- Keeps a hanging glass vessel off its steel support, centres it there, and stays on the glass when this is taken out.
- Datum: vessel axis and the top of the steel.
- Steel: a fork 4.76 mm thick, with an opening 206 mm wide: a slot that ends in a half circle round the axis. A yoke as thick, with its top level with the fork's, closes the slot in front to the same 103 mm radius. Between fork and yoke, about 25° of the flange on each side has no steel under it.
- Glass: neck 200 mm outside; flange 230 mm outside, with a 5 mm radius where it meets the neck. Clamped, the flange's underside should lie about 2.6 mm above the steel.
- The part has to go on over the flange, as the jacket below is wider still, at 250 mm.
- Lid screws, 6 mm thick, pass at 126 mm radius.
- Load: six lid screws of up to 1 kN press flange on steel with 6 kN. The glass and 10 L of culture add 170 N.
- The glass slides in sideways, with this part on it.
- Repeated steam at 121 °C, detergent, 70% ethanol.
- Make 300 a year.

It has to stretch from a 197 mm lip over a 230 mm flange, 17%, and then bear steam. Silicone does both. It is compression-moulded as one closed ring with an L section.

- **Seat:** 3 mm thick and 230 mm outside, as wide as the flange. Clamped to 2.6 mm, it is squeezed 13%. The full ring between the glass's rounded edges has 5800 mm², but fork and yoke back only about 310° of it, or 5000 mm². There 6 kN gives about 6000 / 5000 = 1.2 MPa.
- **Inner corner:** 5 mm radius, to follow the glass, so that the load isn't taken on an edge.
- **Sleeve:** it reaches 9 mm down, past the 4.76 mm steel, so the neck can't touch the opening's edge. Its outside is 205.4 mm, 0.3 mm a side less than the opening.
- **Grip:** the bore narrows from 200 to 197 mm at the lip, which holds it on the neck. The stretched lip takes up the play lower down.
- **Moulding:** the bore narrows one way only and the L is open, so the core draws straight out.

The part in CadQuery (millimetres):

```python
"""Cushion. Lies on the fork at z = 0; its sleeve grips the neck and centres the glass."""

import math

import cadquery as cq

FORK_SLOT = 206
CUSHION_T = 3
SLEEVE_D, SLEEVE_DEPTH, SLEEVE_GRIP = FORK_SLOT - 0.6, 9, 197  # the cushion's sleeve lines the fork and is stretched over the neck
BORE = 190
WALL = 5
FLANGE_D = 230

neck, sleeve, flange = BORE / 2 + WALL, SLEEVE_D / 2, FLANGE_D / 2
seat_mid = (
    neck + WALL - WALL * math.sqrt(0.5),
    CUSHION_T - WALL + WALL * math.sqrt(0.5),
)

result = (
    cq.Workplane("XZ")
    .moveTo(neck, CUSHION_T - WALL)
    .threePointArc(seat_mid, (neck + WALL, CUSHION_T))
    .lineTo(flange, CUSHION_T)
    .lineTo(flange, 0)
    .lineTo(sleeve, 0)
    .lineTo(sleeve, -SLEEVE_DEPTH)
    .lineTo(SLEEVE_GRIP / 2, -SLEEVE_DEPTH)
    .close()
    .revolve(360, (0, 0, 0), (0, 1, 0))
)
```
